Two of these tie the flanks of a benchtop robot's base together and stand on its feet; that makes 600 a year. Measure from the middle of the member. The flanks have M5 threads facing down at x = ±304.5, y = ±10, and leave 624 mm between their rebates. The rebates' roof lies 12 mm above the floor pan, which is hung from the member by M4 screws at x = 0 and ±200 and must lie flat against it. The pan ends at x = ±294. Rubber feet with a 36 mm disc and an M8 stud, 11.5 mm long above the disc, come at x = ±260; they pass through 40 mm holes in the pan, and their discs bear on the member. Robot and work weigh 70 kg. On an uneven bench two feet may carry it all, about 345 N each.

This is a flat bar with holes, so I saw it from 40 x 12 mm 6061-T6, 623 mm long, which leaves 0.5 mm at each end. The 40 mm width gives the foot's disc a full seat.

The 12 mm between roof and pan is filled, and the foot's stud gets thread over its whole length. The M5 heads lie beyond the pan's ends. They are sunk 5.5 mm from below, so they don't stand out under the member; 6.5 mm of metal stays under each head.

A foot at x = 260 pushes up 44.5 mm inside the screws, so the bar bends with at most 345 x 44.5 = 15,400 N mm. At the foot's hole 32 x 12² / 6 = 768 mm³ is left, which gives 20 MPa. That is low for this alloy. The pan's three M4 threads go right through, so they drain and are quick to tap.

CAD program (FreeCAD, mm):

```python
"""Cross member."""

import FreeCAD as App
import Part
from FreeCAD import Vector

CLEAR = {3: 3.4, 4: 4.5, 5: 5.5, 8: 9.0}
SINK_D = {3: 6.5, 4: 8.0, 5: 9.5, 8: 14.0}
SINK_DEPTH = {3: 3.5, 4: 4.5, 5: 5.5}
BASE_W = 650
FOOT_X = 260
CROSS_W = 40
CROSS_T = 12
REBATE_X = 13
CROSS_L = BASE_W - 2 * REBATE_X - 1
CROSS_SCREW_X, CROSS_SCREW_Y = 20.5, 10
PAN_SCREW_X = (-200, 0, 200)


def grid(along, across):
    """The four corners of a hole pattern."""
    return [(i * along / 2, k * across / 2) for i in (-1, 1) for k in (-1, 1)]


def drilled(shape, points, d, depth):
    holes = [Part.makeCylinder(d / 2, depth, Vector(x, y, 0)) for x, y in points]
    return shape.cut(holes)


def counterbored(shape, points, d, thickness):
    shape = drilled(shape, points, CLEAR[d], thickness)
    return drilled(shape, points, SINK_D[d], SINK_DEPTH[d])


bar = Part.makeBox(CROSS_L, CROSS_W, CROSS_T, Vector(-CROSS_L / 2, -CROSS_W / 2, 0))
bar = counterbored(bar, grid(BASE_W - 2 * CROSS_SCREW_X, 2 * CROSS_SCREW_Y), 5, CROSS_T)
bar = drilled(bar, [(k * FOOT_X, 0) for k in (-1, 1)], 8, CROSS_T)
bar = drilled(bar, [(x, 0) for x in PAN_SCREW_X], 4, CROSS_T)

result = bar
Part.show(result)
```
